At the first station of a progressive press tool, two ribs are raised side by side in flat 1.2 mm mild steel strip: each 10 mm wide, 44 mm long and 1.5 mm high, 26 mm between centres. Punches below push the metal up, and this piece is the hollow form above. It is located in a 52.03 × 58.03 mm window with 1 mm corners in a 22 mm plate, the long side along the ribs, and rests on a hard plate, through which two M6 screws, 36 mm apart along the ribs, reach 15 mm into its back. From that plate the strip's upper face is at 72 mm with the press shut; a sprung plate around the form clamps the strip, which may run slightly thick. The forming load is estimated at 9 kN, and the piece must come out forwards for polishing. One goes in each tool, 12 a year.

Strip slides over the rims of the two hollows at every stroke, so I use D2, milled, hardened to 60 HRC and ground.

The block is 52 × 58 mm and fits its window with 0.015 mm a side. Its corners have a 2 mm radius against the window's 1 mm, so it locates on its ground flanks and never on its corners. The section is constant, so it slides out forwards. Two M6 threads in the back, 36 mm apart, hold it.

The hollows are 10 × 44 mm and 1.5 mm deep, with 16 mm of steel between them and at least 7 mm outside. Their rims are rounded 1 mm so that the strip draws over them without being cut. The block is 71.8 mm long, which stops its face 0.2 mm short of the strip. Thick strip is then clamped by the sprung plate and not crushed here.

The part in CadQuery (millimetres):

```python
"""Rib die, drawn upside down: its back, which rests on the hard plate, lies on z = 0, and the hollows look up."""

import cadquery as cq

SHOE_T = 50
RISER_T, BACKING_T, HOLDER_T, GAP, STRIPPER_T = 20, 20, 22, 32, 28
BACKING_Z = SHOE_T + RISER_T
HOLDER_Z = BACKING_Z + BACKING_T
STRIPPER_Z = HOLDER_Z + HOLDER_T + GAP
FACE_Z = STRIPPER_Z + STRIPPER_T
TRAVEL = 10
SHUT_Z = FACE_Z - TRAVEL
RIB_OFFSETS = (-13, 13)
RIB_DIE, RIB_SCREWS = (52, 58, 1), [(0, -18), (0, 18)]  # length, width, corner radius
RIB_DEPTH, RIB_ROUND = 1.5, 1  # so shallow that the sprung plate seats the strip round the ribs before the tool's cutting punches reach it
RIB_GAP = 0.2  # the rib die's face clears thick strip
RIB_DIE_L = SHUT_Z - RIB_GAP - HOLDER_Z
RIB = (10, 44, 4.5)  # length, width, corner radius
PUNCH_TAP_DEPTH = 18
CORNER_RELIEF = 1  # a block with ground flanks has rounder corners than its seat

length, width, radius = RIB_DIE
die = (
    cq.Workplane("XY")
    .rect(length, width)
    .extrude(RIB_DIE_L)
    .edges("|Z")
    .fillet(radius + CORNER_RELIEF)
)

screw_holes = cq.Workplane("XY").pushPoints(RIB_SCREWS).circle(6 / 2).extrude(PUNCH_TAP_DEPTH)

rib_length, rib_width, rib_radius = RIB
ribs = (
    cq.Workplane("XY", origin=(0, 0, RIB_DIE_L - RIB_DEPTH))
    .pushPoints([(dx, 0) for dx in RIB_OFFSETS])
    .rect(rib_length, rib_width)
    .extrude(RIB_DEPTH)
    .edges("|Z")
    .fillet(rib_radius)
)

die = die.cut(screw_holes).cut(ribs)

# the rims of the ribs, inside the outline of the face
rims = cq.selectors.BoxSelector(
    (-length / 2 + 3, -width / 2 + 3, RIB_DIE_L - 0.1),
    (length / 2 - 3, width / 2 - 3, RIB_DIE_L + 0.1),
    boundingbox=True,
)
result = die.edges(rims).fillet(RIB_ROUND)
```
